The gate of our vacuum valve runs on eight small ball bearings, and each needs an axle: 2,400 a year.

The bearing is a 695: 5 mm bore, 13 mm outside, 4 mm wide, with an inner ring 7.6 mm across. Only that ring may touch the axle or anything fixed to it.

The axle stands in a 5 mm hole in the steel plate that carries the gate. Some of these holes are blind, 6.5 mm deep, each with a 3 mm cross hole through the plate at its bottom as a vent; others go through a lug only 4.5 mm thick, and nothing may stand out behind it. From the plate's face outward there are 7 mm before the track's wall.

The moving gate weighs about 7 kg. Lying flat, it puts 17 N on each of four bearings; gas at 2 kPa adds 17 N and the linkage's twist 20 N.

The bearing must be replaceable. Everything works in ultra-high vacuum at up to 150 °C, with no oil, grease or adhesive.

At 54 N, strength does not matter; the bearing's bore sets the 5 mm journal. The axle itself never turns, so plain 304 will do, turned from bar in one piece.

The inner end is 5.025 mm in diameter, a press fit that needs no adhesive. It is 4.5 mm long, so it ends flush behind the thin lug and also suits the blind holes, where it stops 0.5 mm short of the vent and so traps no air.

A 7 mm collar, 0.5 mm thick, stops the axle at the right depth when it is pressed in. It also holds the bearing off the plate, and because it is smaller than the 7.6 mm inner ring, the outer ring stays free.

Outside the bearing, a 3.2 mm groove takes a standard 0.6 mm snap-on clip, so the bearing comes off without pulling the axle. The end stands 6.2 mm from the plate, 0.8 mm short of the track. Small chamfers lead in the press fit and the bearing.

The model, in build123d:

```python
"""Axle."""

from build123d import *

PRESS = 0.02
RAMP_D = 20
CAGE_D = 20
DOWEL = 8
AXLE_D = 5
AXLE_IN = 4.5
AXLE_COLLAR = (7, 0.5)
AXLE_OUT = 6.2
WHEEL_W = 4
AXLE_CLIP = (3.2, 7, 0.6)
PIN_D = 8
BUSH_D = 10
RAMP_R, PIN_R, BUSH_R, AXLE_R, DOWEL_R, CAGE_R = ((d + PRESS + d / 1000) / 2 for d in (RAMP_D, PIN_D, BUSH_D, AXLE_D, DOWEL, CAGE_D))
AXLE_PROFILE = [(AXLE_R - 0.2, -AXLE_IN), (AXLE_R, 0.4 - AXLE_IN), (AXLE_R, 0), (AXLE_COLLAR[0] / 2, 0), (AXLE_COLLAR[0] / 2, AXLE_COLLAR[1]),
                (AXLE_D / 2, AXLE_COLLAR[1]), (AXLE_D / 2, AXLE_OUT - 0.3), (AXLE_D / 2 - 0.3, AXLE_OUT)]
AXLE_GROOVE = (AXLE_CLIP[0], AXLE_COLLAR[1] + WHEEL_W, AXLE_CLIP[2] + 0.05)
outside = AXLE_PROFILE
inside = ()
grooves = [AXLE_GROOVE]

with BuildPart() as body:
    with BuildSketch(Plane.XZ):
        Polygon(*outside, *(inside[::-1] or [(0, outside[-1][1]), (0, outside[0][1])]), align=None)
        for d, start, width in grooves:
            with Locations((d / 2, start)):
                Rectangle(max(r for r, _ in outside), width, align=Align.MIN, mode=Mode.SUBTRACT)
    revolve(axis=Axis.Z)

result = body.part
```
